- Fills a window in the top plate of an outdoor drone and carries its arming button.
- Window: 22 × 80 mm, corner radius 3.5 mm, through a 3 mm aluminium plate. The panel goes in from below.
- The button stands on the long centre line, 25 mm from the window's middle. It has an M12 thread 18 mm long, a rim of 17.4 mm with a seal beneath it, and a nut 18 mm across flats below.
- A thumb presses it, perhaps with a glove on.
- No water may stand in the window.
- One per aircraft, thirty aircraft a year.

Water stands wherever there is a step down, so the panel has to end level with the plate's upper face. I give it a raised plug 3.3 mm high, 0.3 mm more than the plate's own thickness. A plug of 3 mm would be too low: the glue between flange and plate holds the panel down, and a layer of 0.3 mm would leave a step of 0.3 mm in which water stands. Plate and panel are glued with their upper faces down on a flat table, which brings them level.

At 21.4 × 79.4 mm the plug leaves 0.3 mm all round. Left open, that is a groove 3 mm deep that holds water, so it is filled with adhesive up to the plate's upper face, with tape across that face until it has cured.

Below the plate a flange 2 mm thick reaches 6 mm beyond the window on every side. It gives the adhesive a broad ring, and a thumb's push is taken by that ring in tension, so I make it wide rather than thick.

The button goes through a 12.4 mm hole. Its 17.4 mm rim lands wholly on the plug, with 2 mm to spare at each side, so the seal sits on one flat face and never bridges the gap. Nylon is 5.3 mm thick there, and the nut tightens against the flange.

It is printed in PA12 powder, since a plug and flange in one piece need no tool that way.

The model, in build123d:

```python
"""Switch panel. Fills the top plate's small window from below. The plug is higher than the plate is thick, by the glue on the flange, so that both end level. Adhesive fills the gap round it."""

from build123d import *

SKIN_T = 3
SWITCH_WINDOW = (22, 80)
PANEL_RIM = 6
PANEL_T = 2
GLUE_T = 0.3                            # between flange and plate
BUTTON_Y = 25
BUTTON_D = 12
HIGH = (Align.CENTER, Align.CENTER, Align.MAX)

with BuildPart() as panel:
    Box(SWITCH_WINDOW[0] + 2 * PANEL_RIM, SWITCH_WINDOW[1] + 2 * PANEL_RIM, PANEL_T, align=HIGH)
    with BuildSketch():
        RectangleRounded(SWITCH_WINDOW[0] - 0.6, SWITCH_WINDOW[1] - 0.6, 3.5)
    extrude(amount=SKIN_T + GLUE_T)
    with Locations((0, BUTTON_Y)):
        Hole(BUTTON_D / 2 + 0.2)

result = panel.part
```
